For transport, the folded arm of a lifting machine is held by a magnet beside its boom and below it. This bracket carries the magnet, and a bumper beside it. The datum is the face of a pad on the boom's left side (x = 0, boom toward +x), with z from the boom's underside.

- Pad: M8 threads at y = -73 and -33 mm, z = 30 and 75 mm.
- Magnet on a rubber mount: M8 at x = -65, z = -63 mm, facing -y; it pulls up to 500 N.
- Bumper, 40 mm in diameter: M8 at x = 55, z = -63 mm, facing the same way.
- Both seats lie at y = -4 mm.
- The magnet's cable comes from above, at x = -65, y = -52 mm, through a 12 mm grommet.
- The arm may brush both ends, so these must take a push-on edge buffer for 4 mm plate, which grips 12 mm of it.
- 60 a year.

Magnet and bumper sit below the boom while the screws sit on its side, so the bracket has to turn two corners. One blank of 4 mm S355 with two folds does it: a leg against the pad, a top plate reaching out to the left, and a plate hanging from that plate's rear edge. The hanging plate runs on under the boom as a wing, from x = -100 to 90 mm, so both seats share one flat face. The edge buffers settle the thickness. The one on the wing settles the wing's length too, because the bumper covers the plate up to x = 75 mm. On a wing that ends at x = 80 mm the buffer needs the plate from x = 68 mm on, and the two collide by 7 mm. With the end at x = 90 mm it grips from x = 78 mm on, which leaves 3 mm between them.

The magnet's 500 N acts 55 mm below the start of the hanging plate's fold, which is 88 mm long: 500 x 55 / (88 x 4² / 6) = 117 MPa. Toward the leg the top plate is 70 mm wide and also twists, at about 84 MPa of shear. S355 carries both.

The wing's upper edge stays 28 mm below the boom. The cable's hole is in the top plate, straight above the magnet. The bracket is tumbled and powder-coated.

The part in build123d (millimetres):

```python
"""Parking bracket. Holds the magnet that the parked head lies against, and a bumper between the head and the column."""

from build123d import *

UP = (Align.CENTER, Align.CENTER, Align.MIN)
CUT = Mode.SUBTRACT
X, Y, Z = Vector(1, 0, 0), Vector(0, 1, 0), Vector(0, 0, 1)
CLEAR = {3: 3.4, 4: 4.5, 5: 5.5, 6: 6.6, 8: 9, 10: 11, 16: 18}  # ISO 273, medium; for M16 that has 17.5


def facing(at, way, across=None):
    """The place at a point whose z runs that way."""
    return Plane(origin=at, z_dir=way, x_dir=across).location


COLUMN_X = 380
COLUMN_Y = 280
COLUMN = Pos(COLUMN_X, COLUMN_Y)
OUTER_D = 200
BOOM_Z = 2100
BOOM_W = 80
BOOM_L = 1500
INNER_ARM, OUTER_ARM, INNER_ANGLE, OUTER_ANGLE = 700, 910, 153, 56
SWIVEL_D = 70
SHOULDER = COLUMN * Pos(0, OUTER_D / 2 - BOOM_L)
INNER = SHOULDER * Rot(0, 0, INNER_ANGLE)
ELBOW = INNER * Pos(INNER_ARM, 0)
OUTER = ELBOW * Rot(0, 0, OUTER_ANGLE - INNER_ANGLE)
SWIVEL = OUTER * Pos(OUTER_ARM, 0)
CATCH_T, CATCH_REACH, CATCH_L, CATCH_LEG, CATCH_WING, CATCH_DROP = 4, 100, 90, (-88, -18, 90), 90, 95
CATCH_SCREWS, CATCH_PAD = [(y, z) for y in (-73, -33) for z in (30, 75)], (10, 70, 75)
BUMPER_X = 55
MOUNT_H = 30
LOCK_L = 36
LOCK_Z = -63
LOCK_GROMMET = 12
STRIKER = (60, 62, 6)
LOCK_Y = -CATCH_T - MOUNT_H - LOCK_L / 2
CATCH = Pos(COLUMN_X - BOOM_W / 2 - CATCH_PAD[0], SWIVEL.position.Y + SWIVEL_D / 2 + STRIKER[2] + LOCK_L / 2 - LOCK_Y, BOOM_Z)
LOCK_X = round(SWIVEL.position.X - CATCH.position.X)


def profile(points, plane):
    """A closed outline from (u, v) or (u, v, radius)."""
    with BuildSketch(plane) as section:
        Polygon(*[p[:2] for p in points], align=None)
        for u, v, *radius in points:
            if radius:
                fillet(section.vertices().sort_by_distance((u, v, 0))[0], radius[0])
    return section.sketch


def folded(points, thickness, plane):
    """The section of a folded sheet, from the corners (u, v, inside radius) of one face; the metal lies to its left."""
    places = [Vector(p[:2]) for p in points]
    lefts = [Z.cross(b - a).normalized() for a, b in zip(places, places[1:])]
    near, far = [], []
    for point, place, a, b in zip(points, places, [lefts[0], *lefts], [*lefts, lefts[-1]]):
        across = place + (a + b) * (thickness / (1 + a.dot(b)))
        radii = [point[2] + thickness, point[2]][::1 if a.cross(b).Z > 0 else -1] if len(point) > 2 else []
        near.append((place.X, place.Y, *radii[:1]))
        far.append((across.X, across.Y, *radii[1:]))
    return profile(near + far[::-1], plane)


def rod(at, way, d, length, mode=Mode.ADD):
    with Locations(facing(at, way)):
        Cylinder(d / 2, length, align=UP, mode=mode)


def drill(at, way, d, depth):
    rod(at, way, d, depth, CUT)


def block(xs, ys, zs, mode=Mode.ADD):
    with Locations((sum(xs) / 2, sum(ys) / 2, sum(zs) / 2)):
        Box(*(abs(b - a) for a, b in (xs, ys, zs)), mode=mode)


t, front, back, (leg_front, leg_back, leg_h) = CATCH_T, -CATCH_L, 0, CATCH_LEG
with BuildPart() as bracket:
    extrude(folded([(back, -CATCH_DROP), (back, 0, t), (front, 0)], t, Plane.YZ.offset(-CATCH_REACH)), CATCH_REACH - 3 * t, dir=X)
    extrude(folded([(-CATCH_REACH, -t), (0, -t, t), (0, leg_h)], t, Plane.XZ.offset(-leg_back)), leg_back - leg_front, dir=-Y)
    block((-3 * t, CATCH_WING), (back - t, back), (-CATCH_DROP, -7 * t))
    for y, z in CATCH_SCREWS:
        drill((0, y, z), -X, CLEAR[8], t)
    for x in (LOCK_X, BUMPER_X):
        drill((x, back, LOCK_Z), -Y, CLEAR[8], t)
    drill((LOCK_X, LOCK_Y, 0), -Z, LOCK_GROMMET, t)

result = bracket.part
```
